At the rear of a pool vacuum, a removable plate covers the belly and end of the housing, lets out 95 L/min and gives access to the dry chamber. Distances run back from the canister's rim, and positions up from the shaft: the housing's skin tapers from 75.5 mm radius at 20 mm to 44.7 mm at 98 mm, and its opening's edge runs from 75 mm below at 21 mm, through 12 mm below at 34 mm, to 28 mm above at 61 mm and on to 33 mm above at the end; the chamber, 41 mm in radius about an axis 12.5 mm below the shaft and narrowing from 56 mm on, has three bosses for 2.9 mm screws ending at 95.8 mm, at (19, 0) and (-15, ±15.5) mm. A rubber button of 17 mm, 15 mm below the shaft, has a rim bead up to 96.4 mm that needs clamping; two 7 mm contact heads at (4, ±5.5) mm reach 95.6 mm, and a charging base hooks into slots of 9 x 3 and 5 x 3 mm at (4, 17) and (4, -17) mm. Sun, chlorine, 30,000 a year.

The plate's end wall does most of the work. It is 2.2 mm thick, with its inner face at 95.8 mm, on the three bosses. There it squeezes the button's bead by 0.6 mm and stands 0.2 mm behind the contact heads. The holes over the contacts narrow to 5.5 mm, so the 7 mm heads can't come out.

Five curved slots in the end and one opening in each flank give about 1,300 mm², so the water leaves at 1.2 m/s and loses little head.

The belly follows the housing's taper 3 mm further in, and keeps about 0.3 mm from the opening's edge. Four ribs inside steady it on the chamber. Three screws free the whole plate.

ASA suits sun and pool water. The injection mould parts along the curved edge, and slides pierce the flank openings.

The part in build123d (millimetres):

```python
"""Housing plate. The belly and the rear end, with the outlets. It clamps the button's rim; with it off, the dry chamber unscrews and lifts out. z runs back from the canister's rim, x up from the shaft."""

from math import radians, sin, tan
from build123d import *

WALL = 2.2
DRAFT = 0.6
CLEAR_D = 3.2
CHAMBER_X = -12.5
CHAMBER_R = 39.5
BUTTON_X = -15
BUTTON_R = 8.5
CONTACT = (4, 5.5)
CONTACT_HEAD_D = 7
HOUSING_END, HOUSING_END_R, HOUSING_SLOPE, SCOOP_DEPTH = 98, 44.7, 0.395, 3
SCOOP = ((33.2, 102), (28, 55, 22), (-12, 33, 80), (-82, 20))  # x, z of the step from the housing to its plate
OUTLET = (-23, 8, 86.5, 93.5)  # x from, to, z from, to
BASE_SLOTS = ((17, 9), (-17, 5))  # y, length: unlike, so that the charging base hooks on one way only
PLATE_GAP, PLATE_SLOTS, PLATE_RIBS, PLATE_SCREWS = 0.25, (31, 37.5), (105, 155, 205, 255), ((19, 0), (-15, 15.5), (-15, -15.5))
CUT, KEEP = Mode.SUBTRACT, Mode.INTERSECT


def slope(length, draft=DRAFT):
    return abs(length) * tan(radians(draft))


def outline(*corners, closed=True):
    """A wire through corners (x, y), or (x, y, radius) where the corner is rounded."""
    points, runs = [Vector(*c[:2]) for c in corners], []
    for k, (corner, p) in enumerate(zip(corners, points)):
        if len(corner) < 3:
            runs.append([p])
            continue
        a, b = (points[k - 1] - p).normalized(), (points[(k + 1) % len(points)] - p).normalized()
        half, r = radians(a.get_angle(b)) / 2, corner[2]
        runs.append([p + a * (r / tan(half)), p + (a + b).normalized() * (r / sin(half) - r), p + b * (r / tan(half))])
    edges = []
    for run, following in zip(runs, runs[1:] + (runs[:1] if closed else [])):
        edges += [Edge.make_three_point_arc(*run)] if len(run) == 3 else []
        edges.append(Edge.make_line(run[-1], following[0]))
    return Wire(edges)


def oblong(x0, x1, y0, y1, r=0):
    return Face(outline(*[(x, y, r) if r else (x, y) for x, y in ((x0, y0), (x1, y0), (x1, y1), (x0, y1))]))


def turned(*profile, angle=360):
    """A profile of (radius, z) turned about Z."""
    return Solid.revolve(Plane.XZ * Face(outline(*profile)), angle, Axis.Z)


def post(d, z0, z1, draft=DRAFT):
    """Round, d across at z0, narrowing toward z1."""
    return turned((0, z0), (d / 2, z0), (d / 2 - slope(z1 - z0, draft), z1), (0, z1))


def raised(face, z0, z1, draft=DRAFT):
    """A face of the XY plane, at z0, narrowing toward z1."""
    solid = Solid.extrude(Pos(0, 0, z0) * face, (0, 0, z1 - z0))
    sides = [f for f in solid.faces() if f.bounding_box().size.Z > 0.01]
    return solid.draft(sides, Plane((0, 0, z0), z_dir=(0, 0, z1 - z0)), draft) if draft else solid


def across(half, *corners):
    """An outline of (x, z), from y = -half to half."""
    return Solid.extrude(Plane.XZ.offset(half) * Face(outline(*corners)), (0, 2 * half, 0))


def spots(points):
    return Locations(*[tuple(p) for p in points])


CONTACTS = [(CONTACT[0], side * CONTACT[1]) for side in (-1, 1)]


def housing_r(z, inset=0):
    return HOUSING_END_R + HOUSING_SLOPE * (HOUSING_END - z) - inset * 1.07


def behind_step(inset=0):
    """All that lies on the plate's side of the step in the flanks."""
    step = [(c[0] + inset, c[1] - inset, *c[2:]) for c in SCOOP]
    return across(90, *step, (step[-1][0], step[0][1]))


def belly(inset):
    end = HOUSING_END - inset
    return turned((0, 10), (housing_r(10, inset) - SCOOP_DEPTH, 10), (housing_r(end, inset) - SCOOP_DEPTH, end, 3 - inset), (0, end))


def outlets():
    return [Rot(turn, 0, 0) * raised(oblong(OUTLET[0] - 0.5, OUTLET[1] + 0.5, *sorted((side * (OUTLET[2] - 0.5), side * (OUTLET[3] + 0.5))), 2.5), 105, 25) for turn, side in ((90, 1), (-90, -1))]


z0, z1 = HOUSING_END - WALL, HOUSING_END
with BuildPart() as plate:
    add(belly(0))
    add(belly(WALL), mode=CUT)
    rib = raised(oblong(CHAMBER_R + 1.5, 75, -1.2, 1.2), 90, 38)  # they steady it on the chamber
    add([Pos(CHAMBER_X, 0) * Rot(0, 0, a) * rib & belly(WALL / 2) for a in PLATE_RIBS])
    add(behind_step(-PLATE_GAP), mode=KEEP)
    add(outlets(), mode=CUT)
    with PolarLocations(0, 5, 49, 270):  # outlet slots in the end
        add(turned((PLATE_SLOTS[0], z0), (PLATE_SLOTS[1], z0), (PLATE_SLOTS[1], z1), (PLATE_SLOTS[0], z1), angle=46), mode=CUT)
    add(Pos(BUTTON_X, 0) * post(2 * BUTTON_R + 0.8, z0, z1, 0), mode=CUT)
    with spots(CONTACTS):  # for the pins and hooks of the charging base
        add(post(CONTACT_HEAD_D - 0.6, z1, z0, 12), mode=CUT)
    add([Pos(CONTACT[0], y) * raised(oblong(-length / 2, length / 2, -1.5, 1.5, 0.5), z0, z1, 0) for y, length in BASE_SLOTS], mode=CUT)
    with spots(PLATE_SCREWS):
        add(post(CLEAR_D, z0, z1, 0), mode=CUT)

result = plate.part
```
